- Outer race for one of two preloaded ball rows that carry a robot joint.
- Datum: the housing shoulder that the ring bears on. The iron seat is 123 mm in bore and at least 9 mm deep.
- Balls: 36, of 7 mm, on a 110 mm circle, centres 6.5 mm from the shoulder. Contact is at 40 degrees, pushing toward the shoulder.
- Loose pins of 3 mm stand on a 114 mm circle just behind the shoulder plane, beside discs that are 112.5 mm across their lobes and orbit 0.9 mm off centre. Nothing else holds either of them endwise.
- The ball cage reaches out to 113.1 mm diameter, from 5.5 mm above the shoulder.
- Load: 5.6 kN sideways from tilting, 5,880 N thrust. The ring must not creep in its seat.
- Greased; 10,000 a year.

Ball contact calls for a through-hardened race, which the iron housing can't give. The ring is 100Cr6, turned from tube, hardened, and ground on faces, outside and race.

The race has a radius of 3.6 mm for the ball's 3.5 mm, and a rib only on the side that takes the thrust. On the other side it stays open from the race's bottom, 117 mm across, so balls and cage drop in. The rib comes in to 112 mm. It therefore covers most of each pin's end and the discs' lobes on the side of their throw, and keeps both in place.

The outside is 123.03 mm, a 0.03 mm press that stops creep. Pressing closes the race, so it is ground 0.013 mm larger in radius to make up for it. The ring is 8.5 mm wide and ends at least 0.5 mm inside the seat. Chamfers of 0.8 mm lead it in.

CAD program (CadQuery, mm):

```python
"""Main outer ring. Its tall rib, at z = 0, also keeps the pins and discs in place."""

import math
import cadquery as cq

RING_SEAT = 123
BAND_Z1 = 40.5
BALL_D = 7
BALL_CIRCLE = 110
UPPER_ROW_Z = 47
CONTACT_ANGLE, RACE_R = 40, 3.6
RACE_DR = (RACE_R - BALL_D / 2) * math.cos(math.radians(CONTACT_ANGLE))
RACE_DZ = (RACE_R - BALL_D / 2) * math.sin(math.radians(CONTACT_ANGLE))
RING_W, RING_RIB_D, RING_PRESS, RING_EDGE = 8.5, 112, 0.03, 0.8
RING_SHRINK = 0.85 * RING_PRESS / 2  # pressing in closes the race's radius by this, so it is ground so much larger


def race(row_r, row_z, rib_d, side, way):
    """Centre, bottom and rib edge (r, z) of a ball race. side: 1 outer, -1 inner; way: 1 if its rib is above the balls."""
    r, z = row_r - side * RACE_DR, row_z - way * RACE_DZ
    return (r, z), (r + side * RACE_R, z), (rib_d / 2, z + way * math.sqrt(RACE_R**2 - (rib_d / 2 - r) ** 2))


RING_RACE = race(BALL_CIRCLE / 2 + RING_SHRINK, UPPER_ROW_Z - BAND_Z1, RING_RIB_D, 1, -1)

centre, bottom, rib = RING_RACE
half_angle = math.atan2(rib[1] - centre[1], rib[0] - centre[0]) / 2
race_mid = (centre[0] + RACE_R * math.cos(half_angle), centre[1] + RACE_R * math.sin(half_angle))

outside, mouth_r = RING_SEAT + RING_PRESS, bottom[0]
ring = (
    cq.Workplane("XZ")
    .moveTo(*rib)
    .lineTo(RING_RIB_D / 2, 0)
    .lineTo(outside / 2, 0)
    .lineTo(outside / 2, RING_W)
    .lineTo(mouth_r, RING_W)
    .lineTo(*bottom)
    .threePointArc(race_mid, rib)
    .close()
    .revolve(360, (0, 0, 0), (0, 1, 0))
    .edges(cq.selectors.RadiusNthSelector(-1))  # both rims of the outside
    .chamfer(RING_EDGE)
)

result = ring
```
